- The left side cover of a robot's torso. It completes the torso's skin outside a flat light ring.
- Heights are from the hip axis, widths from the torso's middle. The skin's half width is 112 mm at height 179, 127 at 254, 137 at 322 and 140 at 374.
- The light ring is 6 mm thick and at least 9 mm wide. Its outer face is a plane 122 mm out at height 400, which leans inward by 5.5° going down.
- The arm's neck, 52 mm across, turns in the cap at height 390, midway front to back. Two screw heads on it sweep a circle of 55.6 mm, 140 mm out.
- Three light bars, 7.6 mm wide and about 110 mm long, show through. They start at heights 204, 224 and 244 in front and rise 10 mm to the rear.
- Two M3 screws with 5.5 mm heads lie behind the cap at height 183, 6 mm ahead of the middle and 16 mm behind.
- Hands and knocks; 50 a year, with no hard moulds.

This is a shallow dome, about 22 mm deep, curved in both directions. Vacuum forming suits it: one simple former, ABS with a 2.8 mm wall, then trimming and paint. The sides lean in by over 35° at the rim, so the part draws off the former.

The rim is trimmed to a single plane, the ring's outer face. This cuts the 2.8 mm wall at a slant, so its edge is about 4 mm wide at the top and 8 mm at the bottom. It lands on the ring all round and can be bonded there.

All openings are cut after forming, square to that plane:

- a 56 mm hole for the arm's neck, which leaves about 1.6 mm round the neck and 1 mm round its screw heads at the tightest places;
- three round-ended slots, 8 mm wide, which leave the light bars 0.2 mm all round;
- two 7 mm holes, through which the M3 heads and a driver pass.

The cap has no bosses or threads of its own, as a formed sheet can't carry them. The screws bear on what is bonded behind it, and the cap comes off together with that.

The part in build123d (millimetres):

```python
"""Left flank cap, drawn lying on its rim: z looks out from the light ring's outer face, x points down and y to the rear.
The origin lies on that face at height 399.4, midway front to back."""

import math
from itertools import accumulate
from build123d import *

X, Y, Z = Vector(1, 0, 0), Vector(0, 1, 0), Vector(0, 0, 1)


def sin(angle):
    return math.sin(math.radians(angle))


def cos(angle):
    return math.cos(math.radians(angle))


def tan(angle):
    return math.tan(math.radians(angle))


def facing(point, way):
    """A place whose z points along way."""
    way = Vector(way).normalized()
    return Location(Plane(point, x_dir=Y.cross(way) if abs(way.Y) < 0.9 else X - way * way.X, z_dir=way))


SHOULDER_Z = 390
FORMED = 2.8  # wall of vacuum-formed covers
TORSO = ((87, 50, -52, 52, 2.6), (94, 72, -71, 72, 2.9), (106, 89, -86, 86, 3.2), (126, 100, -98, 96, 3.5), (179, 112, -107, 102, 3.8), (254, 127, -108, 106, 3.7),
         (322, 137, -108, 106, 3.5), (374, 140, -106, 106, 3.3), (407, 135, -92, 105, 3), (429, 118, -71, 100, 2.8),
         (440, 85, -62, 93, 2.5), (450, 75, -57, 79, 2.5), (456, 65, -55, 68, 2.7), (461, 61, -53, 63, 2.9))  # the last four are the raised collar, which runs out into the chest
FLANK_X, FLANK_Z, FLANK_LEAN, LIGHT_LOOP = 116, 400, 5.5, 6.2  # the plane on which the flank's light loop lies, and the loop's thickness
FLANK_SCREW_Z = 183
FLANK_SCREW_Y = (-6, 16)
SHOULDER_HOLE = 56
LIGHT_BARS = [((-56, z), (46, z + 10)) for z in (204, 224, 244)]
LIGHT_BAR = 8
CUT, KEEP = Mode.SUBTRACT, Mode.INTERSECT
FAR = 600  # beyond any piece


def on_x(x, points, way=1):
    """Places on a face square to x, from (y, z) points; way is the side to which the face looks."""
    return [facing((x, y, z), X * way) for y, z in points]


def block(x, y, z, mode=Mode.ADD):
    """A box between limits."""
    with Locations((min(x), min(y), min(z))):
        Box(abs(x[1] - x[0]), abs(y[1] - y[0]), abs(z[1] - z[0]), align=(Align.MIN,) * 3, mode=mode)


def flat(edges):
    """The face within edges, looking up."""
    face = Face(Wire(edges))
    return face if face.normal_at().Z > 0 else Face(Wire([edge.reversed(reconstruct=True) for edge in edges[::-1]]))


def disc(d, centre=(0, 0)):
    return Pos(*centre) * Face(Wire.make_circle(d / 2))


def across_z(z, face, mode=Mode.ADD):
    extrude(Pos(0, 0, min(z)) * face, abs(z[1] - z[0]), dir=Z, mode=mode)


def oblong(r0, r1, length):
    """The outline round two circles, one at the origin and one above it."""
    lean = math.degrees(math.asin((r0 - r1) / length))
    low, high = (r0 * cos(lean), r0 * sin(lean)), (r1 * cos(lean), length + r1 * sin(lean))
    left = lambda p: (-p[0], p[1])
    return flat([Edge.make_three_point_arc(left(low), (0, -r0), low), Edge.make_line(low, high),
                 Edge.make_three_point_arc(high, (0, length + r1), left(high)), Edge.make_line(left(high), left(low))])


def row_at(rows, share):
    """The row at a share of the way along a body, on curves that pass through the given rows and never overshoot them."""
    steps = [math.hypot(b[0] - a[0], max(abs(v - u) for u, v in zip(a[1:4], b[1:4]))) for a, b in zip(rows, rows[1:])]
    rates = [[(v - u) / h for u, v in zip(a, b)] for a, b, h in zip(rows, rows[1:], steps)]
    slopes = [rates[0], *([2 * p * q / (p + q) if p * q > 0 else 0 for p, q in zip(a, b)] for a, b in zip(rates, rates[1:])), rates[-1]]
    starts = [0, *accumulate(steps)]
    k = max(i for i in range(len(steps)) if i == 0 or starts[i] <= share * starts[-1])
    t, h = (share * starts[-1] - starts[k]) / steps[k], steps[k]
    return [(1 + 2 * t) * (1 - t) ** 2 * a + t * (1 - t) ** 2 * h * p + t * t * (3 - 2 * t) * b + t * t * (t - 1) * h * q
            for a, b, p, q in zip(rows[k], rows[k + 1], slopes[k], slopes[k + 1])]


def skin_point(rows, share, angle, wall=0, draft=0):
    """A point of a lofted body, moved in by wall; both ends stay flat."""
    def point(s, a):
        z, half, front, back, full = row_at(rows, s)
        reach = (abs(cos(a)) ** full + abs(sin(a)) ** full) ** (-1 / full)
        y = (back if sin(a) > 0 else -front) * reach * sin(a)
        return Vector((half - tan(draft) * abs(y)) * reach * cos(a), y, z)

    here = point(share, angle)
    if not wall:
        return here
    normal = (point(share, angle + 0.5) - point(share, angle - 0.5)).cross(point(share + 0.002, angle) - point(share - 0.002, angle)).normalized()
    level = Vector(normal.X, normal.Y, 0)
    return here - normal * wall if 0 < share < 1 else here - level * (wall / level.length ** 2)


def lofted(rows, wall=0, count=10, draft=0):
    """A smooth solid through the rows, less wall all round."""
    around_count, sections = 24, []
    for k in range(count):
        points = [skin_point(rows, k / (count - 1), 90 + 360 * (i + 0.5) / around_count, wall, draft) for i in range(around_count)]
        sections.append(Wire([Edge.make_spline(points, periodic=True, parameters=list(range(around_count + 1)))]))
    return Solid.make_loft(sections)


def torso_body(inset=0):
    """It runs on past the waist and the collar, where the shells are trimmed."""
    first, last = TORSO[0], TORSO[-1]
    rows = ((first[0] - 5, first[1] - 17, first[2] + 15, first[3] - 16, first[4]), *TORSO, (last[0] + 10, last[1] - 6, last[2] + 3, last[3] - 4, last[4]))
    return lofted(rows, inset, 60, draft=3)  # the flanks lean in by 3 degrees toward front and rear


def flank_at(side, out=0):
    """The plane of a flank's light loop, looking out."""
    return facing((side * FLANK_X, 0, FLANK_Z), (side * cos(FLANK_LEAN), 0, -sin(FLANK_LEAN))) * Pos(0, 0, out)


def on_flank(side, y, z):
    """Where a point of the torso's side lies on its flank cap."""
    where = (flank_at(side, LIGHT_LOOP).inverse() * Pos(side * (FLANK_X + 10), y, z)).position
    return where.X, where.Y


def light_bars(side, gap=0):
    faces = []
    for start, end in LIGHT_BARS:
        a, b = Vector(on_flank(side, *start)), Vector(on_flank(side, *end))
        faces.append(Pos(a) * Rot(0, 0, math.degrees(math.atan2((b - a).Y, (b - a).X)) - 90) * oblong(LIGHT_BAR / 2 - gap, LIGHT_BAR / 2 - gap, (b - a).length))
    return faces


def flank_body(side, inset=0):
    left = flank_at(1, LIGHT_LOOP).inverse() * torso_body(inset)
    return left if side > 0 else left.mirror(Plane.YZ)


def flank_screws(side, x):
    return [flank_at(side, LIGHT_LOOP).inverse() * at for at in on_x(side * x, [(y, FLANK_SCREW_Z) for y in FLANK_SCREW_Y], side)]


def listed(vector):
    return [round(v, 4) + 0 for v in vector]


def point(frame, *where):
    return listed((frame * Pos(*where)).position)


side = 1

with BuildPart() as cap:
    add(flank_body(1))
    add(flank_body(1, FORMED), mode=CUT)
    block((-FAR, FAR), (-FAR, FAR), (0, FAR), KEEP)
    across_z((0, FAR), disc(SHOULDER_HOLE, on_flank(1, 0, SHOULDER_Z)), CUT)
    for bar in light_bars(1):
        across_z((0, FAR), bar, CUT)
    for at in flank_screws(1, FLANK_X - 1):
        across_z((0, FAR), disc(7, (at.position.X, at.position.Y)), CUT)
    if side < 0:
        mirror(about=Plane.YZ, mode=Mode.REPLACE)

result = cap.part
```
